- Clamping piece of a screw terminal in a DC combiner box. An M5 x 12 screw bears on the front of a fixed copper or bronze tail. This part rides on the screw and draws the wire against the back of the tail.
- Tail: 7.5 mm wide, 0.91 mm thick.
- Wires: one crimped pin of 2.8 mm, or one or two stranded 10 mm² wires side by side, each about 4.1 mm across.
- From the tail's front face, the plastic pocket runs 9.4 mm back and 16 mm forward. It is 14.3 mm wide and 10.6 mm long along the wire. Ribs on its side walls leave 13.2 mm between them and keep the part from turning. Ledges under the screw's head stop the part 10 mm in front of the tail's front face.
- Tightening torque 2 N·m, so about 2,000 N of clamping. No plastic may carry it.
- The screw is turned many times over the years, in damp air.
- 380,000 a year.

The clamping force has to run in a closed loop, so the part is a ring of steel strip round tail and wire. I wrap it from 1.9 mm DC01, 10 mm wide, with the ends lapped at the front. One thickness would give M5 barely more than two turns of thread. Tapping through both laps gives 3.8 mm, nearly five turns, with no nut or weld.

Inside it is 9 mm wide, for two 4.1 mm wires abreast, and 7.6 mm high. Less the tail and 0.1 mm of play, that opens to 6.6 mm.

The worst case is a single pin in the middle of the floor. The sides are as thin as the floor and 9.5 mm long, so they give its ends only 10.9 / (10.9 + 9.5) = 0.53 of a rigid hold. That takes 0.53 x 2,000 x 10.9 / 8 = 1,450 N·mm off the 2,000 x 10.9 / 4 = 5,450 N·mm at the middle. The 4,000 N·mm left, on 10 x 1.9² / 6 = 6 mm³, give about 660 MPa. Soft DC01 would yield, so the cage is case-hardened after tapping, 0.3 mm deep and to at least 550 HV, which also protects the thread. Even with no help from the core, the hardened skins have 10 x (1.9³ - 1.3³) / (6 x 1.9) = 4.1 mm³ and see 980 MPa, which they stand. Then it is zinc plated and baked. Outside it measures 12.8 mm, which leaves 0.2 mm to the ribs on each side and 0.75 mm to the walls behind them.

CAD program (build123d, mm):

```python
"""Cage, drawn on a single pin: x along the wire and z across it, both from the screw's axis; y forward, with the tail's front face at y = 21."""

from build123d import *

CUT = Mode.SUBTRACT
DRAFT = 0.5
TAIL_Y = 21
CLIP_T = 0.91
CLAMPED = 2.8
WIRE_Y = TAIL_Y - CLIP_T - CLAMPED / 2
CAGE_T, CAGE_R, CAGE_L, CAGE_W, CAGE_H = 1.9, 1, 10, 9, 7.6  # opens from 0.6 to 6.6
SCREW_D, SCREW_L = 5, 12


def front(y):
    """The plane at y that faces forward, toward the screw's head."""
    return Plane((0, y, 0), x_dir=(1, 0, 0), z_dir=(0, 1, 0))


def drafted(sketch, amount, taper=DRAFT, both=False, mode=Mode.ADD):
    """A sketch extruded so that it narrows away from its plane."""
    solids = []
    for face in sketch.sketch.faces():
        for way in [face.normal_at() * a for a in (amount, -amount)[:1 + both]]:
            solid = Solid.extrude(face, way)
            sides = [side for side in solid.faces() if abs(side.normal_at().dot(way)) < 1e-6]
            solids.append(solid.draft(sides, Plane(face.center(), z_dir=way), taper) if taper else solid)
    add(solids, mode=mode)
    if part := sketch.builder_parent:  # the sketch is used up
        part.pending_faces, part.pending_face_planes = [], []


def pins(plane, points, d, height, mode=Mode.ADD, taper=DRAFT):
    """Round bosses or holes that narrow away from the plane."""
    with BuildSketch(plane) as circles:
        with Locations(points):
            Circle(d / 2)
    drafted(circles, height, taper=taper, mode=mode)


def bent_strip(plane, path, thickness, radius, width):
    """Strip bent along a centre line, its width even about the plane."""
    with BuildSketch(plane) as section:
        with BuildLine():
            FilletPolyline(path, radius=radius + thickness / 2)
        trace(line_width=thickness)
    extrude(section.sketch, width / 2, both=True)


CAGE_SIDE, CAGE_FLOOR = (CAGE_W + CAGE_T) / 2, WIRE_Y - (CLAMPED + CAGE_T) / 2
CAGE_LAP = CAGE_FLOOR + CAGE_H + CAGE_T
CAGE_TOP = CAGE_LAP + CAGE_T + 0.05
CAGE_STRIP = (Plane.ZY, [(CAGE_W / 2 - CAGE_R, CAGE_LAP), (-CAGE_SIDE, CAGE_LAP), (-CAGE_SIDE, CAGE_FLOOR), (CAGE_SIDE, CAGE_FLOOR),
                         (CAGE_SIDE, CAGE_TOP), (-CAGE_SIDE, CAGE_TOP)], CAGE_T, CAGE_R, CAGE_L)

with BuildPart() as cage:
    bent_strip(*CAGE_STRIP)
    pins(front(TAIL_Y), [(0, 0)], SCREW_D, SCREW_L, CUT, 0)  # M5 through both laps, 3.8 long in hardened steel

result = cage.part
```
